Between an aluminium lever's foot, 70 × 60 mm, and a steel plate that reaches about 235 °C, this part must pass a pressing force of 1.1 kN and let through no more than about 30 W. Four M5 screws at x ±24, y ±22 mm from the centre pull the two together through it. One is needed in each of 400 presses a year.

The heat leak sets the thickness. Glass-filled PPS (PPS-GF40) conducts about 0.3 W/mK. With 10 mm of it over 4,100 mm² and the foot still at 20 °C, a difference of 215 °C, about 26 W flows through the block. The four screws bridge it: in stainless steel (16 W/mK), with 57 mm² of section between them and 25 mm from the plate to their heads, they carry about 8 W more. That makes 34 W, which is 4 W over the limit while the foot is cold; it falls to the limit only once the foot has warmed to about 50 °C. So the block must become 13 mm thick: it then passes about 20 W, which with the screws' 8 W makes 28 W. The foot must be milled 3 mm thinner on its underside, from 14 to 11 mm, so that the same screws fit and the hot plate stays at its height.

The block fills the foot's 70 × 60 mm outline, so the pressing force adds only 0.26 MPa. Corners are rounded to 5 mm and the screw holes are 5.5 mm. It is milled from plate as a plain flat block, because any hollow would concentrate the screws' clamping.

Its weak point is temperature. The hot side at 235 °C is above the plastic's usual long-term limit of roughly 220 °C, so it may creep and let the screws loosen. That needs a long heat test with the screws' torque checked afterwards.

The model, in CadQuery:

```python
"""Gasket."""

import cadquery as cq

CLEAR = {3: 3.4, 4: 4.5, 5: 5.5, 6: 6.6}

GASKET_T = 10
SOLE = (70, 60, 5)
SOLE_SCREWS = [(-24, -22), (24, -22), (-24, 22), (24, 22)]

length, width, radius = SOLE

result = (
    cq.Workplane("XY")
    .box(length, width, GASKET_T, centered=(True, True, False))
    .edges("|Z")
    .fillet(radius)
    .faces(">Z")
    .workplane(origin=(0, 0, GASKET_T))
    .pushPoints(SOLE_SCREWS)
    .hole(CLEAR[5])
)
```
